Design a removable lid for a sheet-steel valve case on a machine's turning turret.

- The case is 300 mm wide and 390 high outside, with an open front. Its rim is 160 from its back, square-edged, with 1.5 mm walls.
- Each side wall has two M5 threads, 130 above and below the middle, 9 mm behind the rim. Their outer faces are flush with the wall.
- Tubes inside come to within 12 mm of the rim.
- One person takes the lid off for service, standing on steps, and sets it down by hand.
- It keeps out dust and splashes from above; the air inside is not under pressure.
- Painted to match the case; 40 a year.

A lid that laps over the outside sheds splashes and puts its screws where the threads already are. It is a shallow tray, laser-cut and folded from 1.5 mm DC01, and weighs about 1.7 kg, light enough for one hand on the steps.

Outside it is 304 × 394, which leaves 0.5 mm a side over the case. Across the case, four coats of paint at about 0.08 take 0.32 of that 1 mm, and folding, good to about 0.3 on each part, can take another 0.6. A gap of 0.2 a side would be too tight: the paint would leave only 0.08 of its 0.4 mm. The rim is 20 mm deep inside, enough to hold the screws in its middle. Their 5.5 mm holes are 11.5 from the front face.

With the screws in, the panel sits 1 mm in front of the case's rim. That gap is needed: the folds have an inner radius of 1.5 mm, and the case's square edge would jam in them if it went right home.

The front has no holes. The corners are relieved by 4 mm for folding, then all four are welded shut and ground flush, inside and out, before painting. Left open they would let in splashes and dust: each would be a 4 mm hole that reaches 0.5 mm inside the case's walls, in front of the open rim.

The model, in build123d:

```python
"""Cabinet lid, lying on its front: z = 0 is its outer front face, +z runs toward the case's back, and y is up on the machine."""

import math
from collections import namedtuple
from build123d import *

SHEET_T = 1.5
SHEET_R = 1.5
LID_GAP = 0.5  # a side: room for the paint and the folding errors of lid and case
LID_RIM = 20
Case = namedtuple("Case", "width height depth lid_bolts plate_t plate_bolts")
CABINET = Case(300, 390, 160, (-130, 130), 6, tuple((u, v) for u in (-95, 95) for v in (-110, 172)))
EAST = (1, 0, 0)
WEST = (-1, 0, 0)
UP = (0, 0, 1)
LOW = (Align.CENTER, Align.CENTER, Align.MIN)


def tan(angle):
    return math.tan(math.radians(angle))


Holes = namedtuple("Holes", "d depth along places pitch through sink fit", defaults=(0, True, 0, False))


def core(h):
    """Diameter and depth of the drill that makes a hole; under a blind thread it goes on for three pitches."""
    return round(round((h.d - h.pitch) * 20) / 20, 2), h.depth + (0 if h.through else 3 * h.pitch)


def drill(sets):
    """Cuts sets of holes into the piece that is being built."""
    for h in sets:
        d, depth = core(h)
        mouths = [Plane(p, z_dir=h.along) for p in h.places]
        with Locations(*mouths):
            Cylinder(h.d / 2, h.depth, align=LOW, mode=Mode.SUBTRACT)
            if depth > h.depth:
                Cylinder(d / 2, depth, align=LOW, mode=Mode.SUBTRACT)
            if h.sink:
                Cone(h.sink / 2, 0, h.sink / 2, align=LOW, mode=Mode.SUBTRACT)
        if not h.through:
            with Locations(*[mouth.offset(depth) for mouth in mouths]):
                Cone(d / 2, 0, d / 2 / tan(59), align=LOW, mode=Mode.SUBTRACT)


def folded_section(points, t, r, plane):
    """A strip of sheet whose outer face runs through the points, turning left at each, bent to the inner radius r."""
    outer = [Vector(*p) for p in points]
    normals = [Vector(0, 0, 1).cross((b - a).normalized()) for a, b in zip(outer, outer[1:])]
    inner = [p + (a + b) * (t / (1 + a.dot(b))) for p, a, b in zip(outer, normals[:1] + normals, normals + normals[-1:])]
    with BuildSketch(plane) as section:
        with BuildLine():
            FilletPolyline(*outer, radius=r + t)
            FilletPolyline(*inner, radius=r)
            Line(outer[0], inner[0])
            Line(outer[-1], inner[-1])
        make_face()
    return section.sketch


Tray = namedtuple("Tray", "width height depth back walls")
CORNER_RELIEF, CORNER_GAP = SHEET_T + SHEET_R + 1, SHEET_T + 0.3


def lid_of(case, holes):
    grow = 2 * (SHEET_T + LID_GAP)
    bolts = [(5.5, v, SHEET_T + LID_RIM / 2) for v in case.lid_bolts]
    return Tray(case.width + grow, case.height + grow, SHEET_T + LID_RIM, holes, {EAST: bolts, WEST: bolts})


CABINET_LID = lid_of(CABINET, [])
t = CABINET_LID


def rounded_block(inset):
    """A block that fills the tray's outer faces, or lies that far inside them, rounded as the folds are."""
    with BuildPart() as block:
        with Locations((0, 0, inset)):
            Box(t.width - 2 * inset, t.height - 2 * inset, t.depth, align=LOW)
        fillet(block.edges().group_by(Axis.Z)[0], SHEET_T + SHEET_R - inset)
    return block.part


with BuildPart() as weld:  # the four corners, ground flush inside and out
    add(rounded_block(0))
    add(rounded_block(SHEET_T), mode=Mode.SUBTRACT)
    Box(t.width - 2 * CORNER_RELIEF, t.height, t.depth, align=LOW, mode=Mode.SUBTRACT)
    Box(t.width, t.height - 2 * CORNER_RELIEF, t.depth, align=LOW, mode=Mode.SUBTRACT)

x, y = t.width / 2, t.height / 2
with BuildPart() as tray:
    extrude(folded_section([(-x, t.depth), (-x, 0), (x, 0), (x, t.depth)], SHEET_T, SHEET_R, Plane.XZ), y - CORNER_RELIEF, both=True)
    extrude(folded_section([(-y, t.depth), (-y, 0), (y, 0), (y, t.depth)], SHEET_T, SHEET_R, Plane.YZ), x - CORNER_RELIEF, both=True)
    with Locations(*[(side * (x - SHEET_T / 2), 0, CORNER_RELIEF) for side in (-1, 1)]):  # above the folds the walls reach out to close the corners
        Box(SHEET_T, t.height - 2 * CORNER_GAP, t.depth - CORNER_RELIEF, align=LOW)
    with Locations(*[(0, side * (y - SHEET_T / 2), CORNER_RELIEF) for side in (-1, 1)]):
        Box(t.width - 2 * CORNER_GAP, SHEET_T, t.depth - CORNER_RELIEF, align=LOW)
    add(weld.part)  # shuts the reliefs that the folding needs
    drill([Holes(d, SHEET_T, UP, [(*p, 0)]) for d, p in t.back])
    drill([Holes(d, SHEET_T, (-a, -b, 0), [(a * x, along, out) if a else (along, b * y, out)]) for (a, b, _), holes in t.walls.items() for d, along, out in holes])

result = tray.part
```
